- Fills a groove round the end of a robot's forearm and carries the rubber ring that closes it.
- The groove is 4.5 mm wide, between two 75 mm flanges, on a neck of 51 mm diameter. Both flanges are one piece with the neck, so nothing can be slid on from an end.
- Eight hexagon screws stand in the groove on a 63 mm circle. Their washers are 7 mm across; washers and heads together rise 2.5 mm from one flange. A spanner must reach them before this ring goes in.
- The rubber ring has a free bore of 70.8 mm and needs a round seat about 2 % larger.
- No load but the rubber's squeeze. Lint and wiping.
- One per arm, 4,000 a year.

With a flange on both sides, the ring must open. It is turned whole from PTFE, which is soft enough to be cut through with a knife at fitting, sprung round the neck and drawn closed by the rubber ring.

The section is an L. A flat web, 1.6 mm thick, reaches in to a 51.2 mm bore and centres the ring on the neck. It lies against the flange opposite the screws, where their heads leave 2 mm. A rim 1 mm thick stands on the web's edge and bridges the groove outside the heads. Its inside is 70.2 mm across, just clear of the washers, which reach 70 mm.

The rim's outside is 72.2 mm, so the rubber is stretched by about 2 %. The ring is 4.3 mm high and leaves 0.2 mm of play in the groove.

The part in build123d (millimetres):

```python
"""Forearm slide ring. Goes round the neck once the screws are tight, and carries the flat ring. It is cut open with a knife at fitting, and drawn closed"""

import math
from types import SimpleNamespace as Sizes
from build123d import *

WRIST_LENGTH = 94.65
LARGE = Sizes(
    name="Large", radius=59.5, lip=8.5, port_r=58, port_z=68, port_x=68, rim_z=108.5,
    cap_top=136, cap_tilt=8, cap_wall=2.4, crown=(10, 13), posts={30: 20, 135: 12, 225: 12, 330: 20}, post_r=50,
    screw=4, coupling_n=10, coupling_r=50, coupling_length=12, twist=11, flange=3.5,
    wall=2.2, port_wall=2, window=(26, 48), pilot_r=44, lock_screw=18, boss=(11, 8.5), guard=22,
    gear=25, gear_r=55, gear_z=(17, 39), gear_n=12, gear_screw_r=51, gear_screw=30, brim=3,
    spline_r=42.5, spline_z=(5, 15), spline_screw_r=38.5, spline_screw=12, pitch_r=31.8,
    bearing=("6805", 25, 37, 7), tube_bearing=("6702", 15, 21, 4), tube_bore=12, shaft_bore=18, cam_bore=28, press=0.04, web=3.2,
    stator_r=42.5, stator_z=(51, 64), gap_r=31.5, winding=5.5, stator_rim=2.2, rotor_bore=51,
    star_bore=40, star=1.2, arms=3, arm=(26, 3), star_ring=(28, 22), wave=2.5, washer=(50, 0.6, 4), clutch=(3.65, 280), clip=(37.5, 1.75), hub_seat=61, disc_bore=32, disc_r=32,
    brake="Large brake", pin_r=49.5, pin_angle=90, pin_d=6, pin_hole=21, pin_boss=12, spring=Sizes(outer=5.4, wire=0.35, coils=6),
    solenoid=(10, 12, 30), armature=5, push=(1.4, 3), neck=8, p_clip=(23.5, 0), tie=(46.5, 21),
    post=20, plate=4, board_r=54.5, board_flat=47, ring_r=22, rear_r=34, head_angle=205, reader_angle=180, lead_angle=270,
    sockets={"J1": (37, -8, 90), "J2": (37, 8, 90), "J3": (30, -32, 90), "J4": (30, 32, 90), "J5": (0, -38, 0), "J6": (16, 40, 0),
             "J7": (-37, -20, 90), "J8": (-39, -4, 90)}, capacitors=[(-15, -38), (15, -38), (-25, -27), (25, -21)], pad=(0, -26, 27, 11), bundle=3.2,
    amps=6, rated=108, peak=150)
SMALL = Sizes(
    name="Small", radius=38, lip=7, port_r=37.5, port_z=47.5, port_x=WRIST_LENGTH - 47.5, rim_z=77,
    cap_top=101.5, cap_tilt=0, cap_wall=2, crown=(7, 9), posts={60: 6, 180: 6, 300: 6}, post_r=30,
    screw=3, coupling_n=8, coupling_r=31.5, coupling_length=8, twist=14, flange=2.5,
    wall=2.2, port_wall=2, window=(19, 33), pilot_r=27, lock_screw=14, boss=(7.5, 7.5), guard=19,
    gear=14, gear_r=35, gear_z=(12.5, 27.5), gear_n=8, gear_screw_r=32, gear_screw=20, brim=2,
    spline_r=25, spline_z=(4, 10), spline_screw_r=22, spline_screw=10, pitch_r=17.8,
    bearing=("6802", 15, 24, 5), tube_bearing=("6700", 10, 15, 3), tube_bore=8, shaft_bore=11, cam_bore=17, press=0.03, web=2.6,
    stator_r=25, stator_z=(37, 45), gap_r=17.5, winding=4, stator_rim=1.6, rotor_bore=26,
    star_bore=20, star=1.5, arms=4, arm=(5, 2.5), star_ring=(14, 3), wave=2, washer=(28, 0.4, 3), clutch=(2.75, 90), clip=(19, 1.2), hub_seat=48, disc_bore=14, disc_r=20,
    brake="Brake", pin_r=29, pin_angle=135, pin_d=4, pin_hole=15.5, pin_boss=7, spring=Sizes(outer=3.6, wire=0.25, coils=8),
    solenoid=(9, 12, 24), armature=4, push=(0.9, 2), neck=3.6, p_clip=(16, 90), tie=(19.5, 24),
    post=18, plate=3, board_r=34, board_flat=27.5, ring_r=14.5, rear_r=23, head_angle=212, reader_angle=180, lead_angle=270,
    sockets={"J1": (21.5, -5, 90), "J2": (21.5, 5, 90), "J3": (22, -14, 90), "J4": (22, 14, 90), "J5": (0, -23, 0), "J6": (-5, 26, 0),
             "J7": (-15.5, -19.5, 0), "J8": (-22, -9.5, 90)}, capacitors=[(5, 27), (-4.5, 18.8)], pad=(0, -13.5, 18, 10), bundle=2.8,
    amps=3, rated=11, peak=28)
BOARD = 1.6
BOARD_GAP = 4
BOARD_POST = 16
REAR_PLATE = 2
PIN_CLEAR = 0.7
SPRING_FITTED = 5.5
LINE_PITCH = 0.03 * math.pi
CABLE_TIE = (1.8, 0.9, 3.4)
for j in (LARGE, SMALL):
    j.deck = j.stator_z[1]
    j.star_z = j.deck + 7
    j.plate_z = j.deck + j.post
    j.disc_z = j.plate_z - 6
    j.board_z = j.plate_z + j.plate + BOARD_GAP
    j.rear_z = j.board_z + BOARD + BOARD_POST
    j.ring_z = j.rear_z - 7
    j.slide_r = j.gear_r + 1.1
    j.star_r = j.pin_r - j.pin_d / 2 - 0.4
    j.lines = round(math.tau * (j.disc_r - 2) / LINE_PITCH)
    j.grip_z = j.rear_z + REAR_PLATE + 1.2 + j.neck - CABLE_TIE[2] / 2
    j.pin_length = j.star_z - PIN_CLEAR - (j.deck - j.pin_hole + SPRING_FITTED)
DOWN = (Align.CENTER, Align.CENTER, Align.MAX)


def chamfered(corners):
    """A half section from corners (r, z), or (r, z, chamfer)."""
    out = []
    for before, corner, after in zip(corners[-1:] + corners, corners, corners[1:] + corners[:1]):
        here = corner[:2]
        out += [tuple(a + (b - a) * corner[2] / math.dist(here, other[:2]) for a, b in zip(here, other)) for other in (before, after)] if corner[2:] else [here]
    return out


def half_section(corners):
    with BuildSketch(Plane.XZ) as sketch:
        Polygon(*chamfered(corners), align=None)
    return sketch.sketch


def drill(patterns):
    """Cuts named hole patterns into the part that is being built."""
    for h in patterns.values():
        with BuildPart(mode=Mode.PRIVATE) as hole:
            Cylinder(h.d / 2, h.depth, align=DOWN)
            if h.thread:
                Cylinder(h.thread / 2, h.length, align=DOWN)
        add([h.face.location * Pos(*p) * hole.part for p in h.points], mode=Mode.SUBTRACT)


FOREARM_NECK = 25.5
FOREARM_RING_WEB = 1.6
FOREARM_RING_SECTION = [(FOREARM_NECK + 0.1, 0), (SMALL.slide_r, 0), (SMALL.slide_r, SMALL.lip - SMALL.flange - 0.2), (SMALL.gear_r + 0.1, SMALL.lip - SMALL.flange - 0.2),
                        (SMALL.gear_r + 0.1, FOREARM_RING_WEB), (FOREARM_NECK + 0.1, FOREARM_RING_WEB)]
corners = FOREARM_RING_SECTION
patterns = None

with BuildPart() as piece:
    revolve(half_section(corners), Axis.Z)
    drill(patterns or {})

result = piece.part
```
